- Connects a piston to a roller carrier inside a robot's limb, where the stroke is turned into a twist.
- Datum: the axis of the carrier's cross pin.
- Carrier: 10 mm long, centred on the datum, 8.02 mm bore, with a 3 mm hardened pin right through.
- Piston: acetal, its face 96 mm from the datum, with an M5 thread 13.5 mm deep.
- Between them the rod slides 58 mm through a sintered bush for 8 mm and an 8 x 1.5 mm O-ring.
- Load: 482 N pushing, 452 N pulling, at 0.6 MPa of filtered air. The carrier takes the torque.
- Moist air may reach it.
- Four a year.

Most of this rod is a sealing surface, so it starts as ground 8 mm stainless bar, Ra 0.4 µm or finer, whose bought finish is left alone; only the ends are turned. Drawn bar is too rough for a sliding O-ring. 303 resists moist air and cuts easily.

At the piston's end an M5 thread follows a shoulder. The shoulder takes the push, and the thread only the pull. The weakest place is the 3.9 mm thread relief: 452 N / 11.9 mm² = 38 MPa. The thread stops 2 mm short of the hole's floor, so the piston always seats on the shoulder.

The other end has a 3.02 mm cross hole for the carrier's pin. About 26 mm² remains there, which gives 18 MPa under the full push. The rod ends flush with the carrier, 5 mm beyond the pin. A small chamfer there guides it into the bush and the carrier, and one on the shoulder guides it into the O-ring. The O-ring must go on over the thread, as the cross hole's edges would cut it.

CAD program (OpenSCAD, mm):

```openscad
// Twist rod. Its piston is set with a cyanoacrylate threadlocker for plastics, as the anaerobic kind doesn't set reliably between acetal and stainless steel.

$fn = 96;

SLIDE = 0.02;
FOLLOWER_LENGTH = 10;
ROLLER_PIN = 3;
TWIST_ROD = 8;
TWIST_ROD_THREAD = 5;
PISTON_AT = 96;
PISTON_THREAD = 13.5;
ROD_RELIEF = PISTON_AT + 1.5;
ROD_END = PISTON_AT + PISTON_THREAD - 2;
RELIEF = 3.9;
EDGE = 0.5;
eps = 0.1;

// Revolves a closed profile of [diameter, level] about the X axis.
module turned(profile) {
    rotate([0, 90, 0])
        rotate_extrude()
            polygon([for (p = profile) [p[0] / 2, p[1]]]);
}

difference() {
    turned([
        [0, -FOLLOWER_LENGTH / 2],
        [TWIST_ROD - 2 * EDGE, -FOLLOWER_LENGTH / 2],
        [TWIST_ROD, -FOLLOWER_LENGTH / 2 + EDGE],
        [TWIST_ROD, PISTON_AT - EDGE],
        [TWIST_ROD - 2 * EDGE, PISTON_AT],
        // thread relief
        [RELIEF, PISTON_AT],
        [RELIEF, ROD_RELIEF],
        [TWIST_ROD_THREAD, ROD_RELIEF],
        [TWIST_ROD_THREAD, ROD_END - EDGE],
        [TWIST_ROD_THREAD - 2 * EDGE, ROD_END],
        [0, ROD_END]
    ]);
    cylinder(d = ROLLER_PIN + SLIDE, h = TWIST_ROD + 2 * eps, center = true);
}
```
